- Five of these tie the two side plates of a quadcopter's body together, inner faces 42 mm apart.
- The side plates are 1.5 mm laminate with 2.2 mm holes. An M2 screw enters each end by 4 to 4.5 mm.
- Three posts lie along a deck: their axis is 2 mm from its face, and they may touch it.
- Two posts stand between the wing roots, 10 mm apart. Together they carry 500 N·mm of bending from wing to wing at full thrust, and more in a crash.
- A deck between the plates is 42.08 mm wide and must be clamped by the same screws.
- The body is opened for repairs, so the threads are used again.
- 15,000 a year.

The two posts at the wing roots settle the section. Each takes 250 N·mm. A 4 mm round bar has a section modulus of 6.3 mm³, so the stress is 40 MPa, and about 42 MPa where the end is bored for its M2 thread. Aluminium 6061-T6 yields near 250 MPa, which leaves room for crashes. The deck allows no more than 4 mm, so all five posts share that size.

They are turned from bar to 42.00 mm. That length matters: it is 0.08 mm less than the deck's width, so the screws pinch the deck.

Each end is threaded M2 for 5.5 mm in a hole drilled 7 mm deep. No screw reaches deeper than 4.5 mm, so none bottoms before it clamps. The middle stays solid. A 0.2 mm chamfer removes the burr at each end.

The model, in build123d:

```python
"""Cross post."""

from build123d import *

DOWN = (Align.CENTER, Align.CENTER, Align.MAX)
SCREW_D = 2
SCREW_PITCH = 0.4
POST_D = 4
BAY = 21  # half the width between the side plates
CROSS_THREAD, CROSS_DRILL = 5.5, 7

with BuildPart() as post:
    Cylinder(POST_D / 2, 2 * BAY)
    chamfer(post.edges().filter_by(GeomType.CIRCLE), 0.2)
    with Locations(Plane.XY.offset(BAY), -Plane.XY.offset(-BAY)):
        Cylinder(SCREW_D / 2, CROSS_THREAD, align=DOWN, mode=Mode.SUBTRACT)
        Cylinder((SCREW_D - SCREW_PITCH) / 2, CROSS_DRILL, align=DOWN, mode=Mode.SUBTRACT)

result = post.part
```
